Beside a chain drive in a carrier's hull, a 4 mm steel plate stands up and holds the drive's bolts. It needs bracing against the hull's 2 mm steel side wall, which is parallel to it at a clear distance of 147 mm. The chain runs 40 mm to one side of the plate's middle and pulls with up to 16.1 kN. This twists the plate, and across bolts 216 mm apart it gives a push or pull of 3 kN on the brace. The brace's middle is 20 mm below the plate's top edge and 20 mm from its side edge. An upright steel rib is welded to the wall's far face, 3 mm thick and 22.5 mm deep at that height; its middle is 8.5 mm farther from that side edge than the brace's. The hull is welded, then powder coated in an oven. Design the brace; 200 are used a year.

The load is a plain push or pull along a short length, so a straight piece of tube does it. I choose 25 mm square tube with a 1.5 mm wall in S235. Its section of about 135 mm² sees 3,000 / 135 = 22 MPa. The rib behind the wall takes the load 8.5 mm off the brace's middle, and with the tube's section modulus of about 970 mm³ that adds up to 3,000 x 8.5 / 970 = 26 MPa of bending. S235 bears these 48 MPa easily, and at 147 mm length the tube won't buckle.

The size comes from the thin wall at its end. Bare 2 mm sheet would bulge under 3 kN, so the brace has to push on the rib behind it, which lies 7 to 10 mm from the brace's middle. A solid bar of the same section would be about 12 mm square, reach only 6 mm and press on one small spot of the 2 mm sheet. The tube reaches 12.5 mm, so its weld runs across the rib and leads the load into it. It also stays 7.5 mm inside the plate's edges, which leaves room for that weld.

It is sawn to 146.9 mm, for 0.05 mm of fit-up at each end. Welding closes both ends, so one wall has a 5 mm vent at mid-length: air that heats up during welding and in the oven can escape there and not through the seam.

The part in CadQuery (millimetres):

```python
"""Rail stay: the brace, drawn along x about its own middle. Its vent, on the +y side, faces down in the hull."""

import cadquery as cq

SEAM_GAP = 0.05  # fit-up of pieces that are welded between others
VENT_HOLE = 5  # in tubes that are welded shut
SKIN = 2
TUB_HALF = 415
TUB_IN = TUB_HALF - SKIN
RAIL_Z = 262
RAIL_T = 4
RAIL_OUT = RAIL_Z + RAIL_T
STAY = 25
STAY_L = TUB_IN - RAIL_OUT - 2 * SEAM_GAP
MEMBER_WALL = 1.5

size = STAY
wall = MEMBER_WALL
length = STAY_L

bore = (
    cq.Workplane("XY")
    .box(length, size - 2 * wall, size - 2 * wall)
    .edges("|X")
    .fillet(wall)
)
vent = cq.Workplane("XZ", origin=(0, size / 2, 0)).circle(VENT_HOLE / 2).extrude(2 * wall)

tube = (
    cq.Workplane("XY")
    .box(length, size, size)
    .edges("|X")
    .fillet(2 * wall)
    .cut(bore)
    .cut(vent)
)

result = tube
```
